- Sits in the open end of a hollow bumper bar on a pool robot, and rolls along the wall when the robot arrives askew.
- Datum: the roller's upright axis and the floor of the bar's hollow, which is 21 mm high.
- Axle: a fixed stainless sleeve, 9 mm in diameter up to 13.3 mm. Above that a 12 mm shoulder runs to the ceiling.
- The hollow's rear wall is 24.5 mm behind the axis. Inboard the opening ends 27 mm from it.
- The roller must meet the wall before the bar does. The bar's end is 8 mm outboard of the axis, and its rubbing strip 16.5 mm in front.
- Push: up to 560 N on one roller.
- It must not mark tiles. No grease, chlorinated water.
- Yearly need: 600.

The roller should be as large as the hollow allows, since a larger one rides over grout lines more easily. At 47 mm in diameter it clears the rear wall by 1 mm. It stands 7 mm in front of the rubbing strip and 15.5 mm beyond the bar's end, so it touches first both ways.

Acetal runs on stainless steel without grease, hardly swells in water and leaves no marks on tile.

The bore is 9.2 mm on the 9 mm sleeve and 12.7 mm long, which leaves 0.6 mm of end play below the shoulder. At 560 N the mean bearing pressure is 560 / (9 × 12.7) = 4.9 MPa. The rim's middle lies 3 mm above the bore's, which raises the upper edge to about 12 MPa, acceptable for slow rolling.

The rim is taller than the hub, 18.7 mm, to offer the wall more width. To let it pass the sleeve's shoulder, the top is recessed 6 mm deep and 40 mm across.

Rim edges are chamfered 0.8 mm. It is turned off the bar in one clamping, and the bore is reamed.

The model, in CadQuery:

```python
"""Guide roller."""

import cadquery as cq

ROLLER = [(4.6, 0.3), (23.5, 0.3), (23.5, 19), (20, 19), (20, 13), (4.6, 13)]


def make_guide_roller():
    return (
        cq.Workplane("XZ")
        .polyline(ROLLER)
        .close()
        .revolve(360, (0, 0), (0, 1))
        .edges(cq.selectors.RadiusNthSelector(0))
        .chamfer(0.3)
        .edges(cq.selectors.RadiusNthSelector(-1))
        .chamfer(0.8)
        .faces(">Z")
        .edges(cq.selectors.RadiusNthSelector(0))
        .chamfer(0.5)
    )


result = make_guide_roller()
```
